Between an air cylinder's rod and its piston sits a small collar. It shuts in the piston's ring magnet and carries the rubber buffer that ends the stroke.

From the rod's shoulder, towards the piston:
- The shoulder is 7.97 mm across, with a 5.97 mm spigot through the collar.
- The piston's hub, 10.8 mm across with a 0.3 mm chamfer, bears on the collar at 2.8 mm. An O-ring lies in an 8.3 mm pocket in the hub, which the collar must close.
- The magnet, 15 mm outside and 11 mm inside, surrounds the hub.
- The buffer is 14.5 mm across and snaps on from the rod side. Its bead has an 8.5 mm hole and is 0.8 mm thick; in front of the bead the hole is 9.7 mm.

The joint is clamped with 1,200 N and the buffer pushes with 650 N. The barrel is 16 mm and may not be touched. Output: 10,000 a year.

Clamping force passes straight through this piece, so it is metal: 6061-T6, turned from bar, which also leaves the magnet's field alone.

The 2.8 mm length splits in two. On the piston side a flange 14.5 mm across and 1.5 mm thick backs the whole buffer, covers most of the magnet's face and closes the O-ring pocket. It clears the barrel by 0.75 mm all round. Most of the buffer's 650 N lands outside the hub's 10.2 mm seat, about 1.1 mm out, and bends the flange to about 6 × 650 × 1.1 / (32 × 1.5²) = 60 MPa.

On the rod side a collar 1.3 mm high holds the buffer. Its neck is 8.5 mm across and 0.8 mm wide, to match the bead. The 9.5 mm barb in front of it is 0.5 mm wide, with a 0.3 mm chamfer that helps the rubber over. The 6 mm bore centres on the spigot.

The part in CadQuery (millimetres):

```python
"""Magnet support. From z = 0, which bears on the rod's shoulder: buffer collar, flange."""

import cadquery as cq

LEAD = 0.3  # lead-in chamfers
SPIGOT_D = 6
FLANGE_T = 1.5  # of the magnet support
NECK_D, NECK_W, BARB_D, BARB_W = 8.5, 0.8, 9.5, 0.5  # collar that a buffer snaps over
BUFFER_D = 14.5

support = (
    cq.Workplane("XY")
    .circle(BARB_D / 2)
    .extrude(BARB_W)
    .faces(">Z")
    .workplane()
    .circle(NECK_D / 2)
    .extrude(NECK_W)
    .faces(">Z")
    .workplane()
    .circle(BUFFER_D / 2)
    .extrude(FLANGE_T)
    .faces(">Z")
    .workplane()
    .hole(SPIGOT_D)
    .faces("<Z")
    .edges()
    .chamfer(LEAD)
)

result = support
```
